Behind a servo motor's rear shield stand a brake and the shaft's tail, which need a closed, sealed cover. Distances run rearward from the joint.

- The shield offers a spigot 64.98 across and 5 long, with an O-ring of 1.5 mm cord, and M3 threads at (±29.6, ±23.3) from the axis.
- The brake is 52 across and ends at 44. Its screw heads end at 47, and the turning shaft ends at 51.
- The outside continues the motor's 70 mm square and may be up to 85 long.
- Screw heads mustn't stand out at the rear.
- IP65, with the frame at up to 110 °C.
- Users' hands and cables touch it; it carries no load.
- We need 2,000 a year, at low cost.

A deep, thin cup at 2,000 a year pays for a die: milling it from solid would turn over two thirds of the block into chips. It is cast in A380, with 0.6° of draft outside and 1.2° on the cores.

The screws must stay outside the seal. The core therefore forms a round room for the brake and four separate corner pockets, with about 2 mm of wall between them at the mouth. The screws run through the pockets, so their holes need no seals.

A drafted bore can't seat an O-ring, so the mouth is bored to 65 mm for 6 mm after casting. At the rear, 6 mm roofs over the pockets take 3.3 mm deep recesses for the heads and leave 2.7 mm under them.

The cover is 66 mm long with a 2.5 mm end, which leaves 12.5 mm free behind the shaft.

The cover can burn users: it may reach the frame's 110 °C, and metal burns skin within a second from about 70 °C. A hot-surface warning sign 25 mm high therefore goes on the middle of the flat rear face, where the screw recesses leave 52 mm between them. It is a polyester label rated for 150 °C, stuck on after painting, so the die stays plain. The sign warns but doesn't cool: the motor's manual must call for a guard or for cooling before touch, and for cables that bear 110 °C where they lie on the cover.

The part in FreeCAD (millimetres):

```python
"""Rear cover."""

import math
import FreeCAD as App
import Part
from FreeCAD import Vector

FRAME = 70
COVER_Z = 123
END_Z = 189
COVER_L = END_Z - COVER_Z
LEAD_IN = 0.5
CLEARANCE = {2.5: 2.9, 3: 3.4, 4: 4.5}
COVER_BORE = 65
COVER_SCREW_AT = (29.6, 23.3)
COVER_R, COVER_EDGE_R = 3, 1.5
COVER_WALL, COVER_END, COVER_DRAFT, CORE_DRAFT = 2.1, 2.5, 0.6, 1.2
ROOM_D, REGISTER_L = 64.2, 6
POCKET_ROOF, POCKET_TIP_R, POCKET_END_R = 6, 1.8, 0.6  # cored corners
HEAD_POCKET_D, HEAD_POCKET_DEPTH, PIN_DRAFT = 6.2, 3.3, 4


def corners(x, y):
    return [(x, y), (-x, y), (-x, -y), (x, -y)]


COVER_SCREWS = corners(*COVER_SCREW_AT)


def half_section(*points):
    """The half section of a round piece, from (diameter, z) corners."""
    outline = [Vector(d / 2, 0, z) for d, z in points]
    return Part.Face(Part.makePolygon(outline + outline[:1]))


def draft(angle, length):
    return length * math.tan(math.radians(angle))


def edges_at(shape, z):
    """The edges that lie at a height."""
    return [e for e in shape.Edges if abs(e.CenterOfMass.z - z) < 0.001]


def rounded_square(side, radius, z):
    """A centred square outline with round corners."""
    a, b = side / 2, side / 2 - radius
    m = b + radius * math.sqrt(0.5)
    edges = []
    for i in range(4):
        turn = App.Rotation(Vector(0, 0, 1), 90 * i)
        p = [turn.multVec(Vector(x, y, z)) for x, y in ((a, -b), (a, b), (m, m), (b, a))]
        edges += [Part.LineSegment(p[0], p[1]).toShape(), Part.Arc(p[1], p[2], p[3]).toShape()]
    return Part.Wire(edges)


def pocket_outline(side, radius, z):
    """The corner of a square outside a circle about the axis, with its three tips rounded."""
    r = POCKET_TIP_R
    reach = radius + r
    near = side - r
    far = math.sqrt(reach**2 - near**2)
    tip = Vector(near, far, 0)  # centre of the tip's arc
    middle = tip + (Vector(1, 0, 0) - tip * (1 / reach)).normalize() * r
    low = [tip * (radius / reach), middle, Vector(side, far, 0), Vector(side, near, 0)]
    high = [Vector(v.y, v.x, 0) for v in reversed(low)]
    p = [v + Vector(0, 0, z) for v in low + high]
    outer = near + r * math.sqrt(0.5)
    inner = radius * math.sqrt(0.5)
    return Part.Wire([
        Part.Arc(p[0], p[1], p[2]).toShape(),
        Part.LineSegment(p[2], p[3]).toShape(),
        Part.Arc(p[3], Vector(outer, outer, z), p[4]).toShape(),
        Part.LineSegment(p[4], p[5]).toShape(),
        Part.Arc(p[5], p[6], p[7]).toShape(),
        Part.Arc(p[7], Vector(inner, inner, z), p[0]).toShape(),
    ])


def cover_skin(start=0):
    """The cover's outside, from a plane near its mouth."""
    sections = []
    for z in (start, COVER_L):
        lean = draft(COVER_DRAFT, z)
        sections.append(rounded_square(FRAME - 2 * lean, COVER_R - lean, z))
    skin = Part.makeLoft(sections, True, True)
    skin = skin.makeFillet(COVER_EDGE_R, edges_at(skin, COVER_L))
    head_r = HEAD_POCKET_D / 2
    heads = [Part.makeCone(head_r, head_r + draft(PIN_DRAFT, HEAD_POCKET_DEPTH), HEAD_POCKET_DEPTH,
                           Vector(x, y, COVER_L - HEAD_POCKET_DEPTH))
             for x, y in COVER_SCREWS]
    return skin.cut(heads)


def cover_rooms(start=0):
    """What the die's core forms: the round, sealed room and the four corner pockets outside it."""
    depth = COVER_L - COVER_END
    sections = []
    for z in (start, COVER_L - POCKET_ROOF):
        lean = draft(CORE_DRAFT, z)
        side = FRAME / 2 - COVER_WALL - lean
        sections.append(pocket_outline(side, COVER_BORE / 2 + COVER_WALL + lean, z))
    pocket = Part.makeLoft(sections, True, True)
    pocket = pocket.makeFillet(POCKET_END_R, edges_at(pocket, COVER_L - POCKET_ROOF))
    room = Part.makeCone(ROOM_D / 2 - draft(CORE_DRAFT, start), ROOM_D / 2 - draft(CORE_DRAFT, depth),
                         depth - start, Vector(0, 0, start))
    room = room.makeFillet(COVER_EDGE_R, edges_at(room, depth))
    return [room] + [pocket.rotated(Vector(0, 0, 0), Vector(0, 0, 1), 90 * i) for i in range(4)]


skin, rooms = cover_skin(), cover_rooms()
cover = skin.cut(rooms)
register = half_section((0, 0), (COVER_BORE + 2 * LEAD_IN, 0), (COVER_BORE, LEAD_IN), (COVER_BORE, REGISTER_L), (0, REGISTER_L))
cover = cover.cut(register.revolve(Vector(0, 0, 0), Vector(0, 0, 1), 360))
hole_l = POCKET_ROOF + POCKET_END_R
cover = cover.cut([Part.makeCylinder(CLEARANCE[3] / 2, hole_l, Vector(x, y, COVER_L - hole_l)) for x, y in COVER_SCREWS])

result = cover  # the hot-surface label on the rear face is left off
Part.show(result)
```
